The lower end of a servo's centre axle stands in a thin plastic deck, with a fast gear running just above. This part holds the axle there and carries the gear's end face. Origin: the deck's upper face on the axle's line, z up, mm.

- Deck: glass-filled nylon, 2.2 thick, with a 5.0 through hole.
- Axle: hardened pin, 3 mm m6, lower end at z −2.1. It must not turn or pull out.
- Gear: free on the axle, flat underside at z 0.45, 4,070 rpm at full speed. It must not rub on the nylon.
- Side load on the axle at the deck: about 250 N at stall.
- Lithium grease, dry surroundings.
- Needed: 10,000 a year, one in each servo.

A bare pin in the deck would press on the nylon with 250 / (3 × 2.1) = 40 MPa. A 5 mm bush brings that down to 24 MPa. It also gives the gear a metal face to run on. Free-cutting brass C360, turned from bar, runs well against greased steel.

The bore is 2.98 mm, a press fit on the pin, with a chamfer at the flange where the pin enters. The body is drawn plain, 5.04 mm across, with a 0.3 mm lead-in at its lower end. It is knurled to hold in the nylon, and the crests stand 0.2 mm over the size drawn, at 5.24 mm across.

A flange 6.5 mm across stops the bush on the deck. At 0.4 mm thick it leaves 0.05 mm under the gear for a film of grease. The body reaches 2.1 mm down, level with the pin's end and just short of the deck's underside.

CAD program (OpenSCAD, mm):

```openscad
// Deck bush, drawn upside down: z = 0 is the flange's running face, 0.4 above the deck, and z runs down into the deck. The knurl is drawn plain.

$fn = 96;

LEAD_IN = 0.3;
AXLE_D = 3;
PRESS = 0.02;
PLASTIC_PRESS = 0.04;
BUSH_D = 5;
BUSH_L = 2.5;
BUSH_FLANGE_D = 6.5;
BUSH_FLANGE_T = 0.4;
EDGE = 0.2;

// The solid of revolution about z of a half section given as (diameter, z).
module turned(points) {
    rotate_extrude()
        polygon([for (p = points) [p[0] / 2, p[1]]]);
}

bore = AXLE_D - PRESS;

outer = BUSH_D + PLASTIC_PRESS;

turned([
    [bore + 2 * EDGE, 0],
    [BUSH_FLANGE_D, 0],
    [BUSH_FLANGE_D, BUSH_FLANGE_T],
    [outer, BUSH_FLANGE_T],
    [outer, BUSH_L - LEAD_IN],
    [outer - 2 * LEAD_IN, BUSH_L],
    [bore, BUSH_L],
    [bore, EDGE]
]);
```
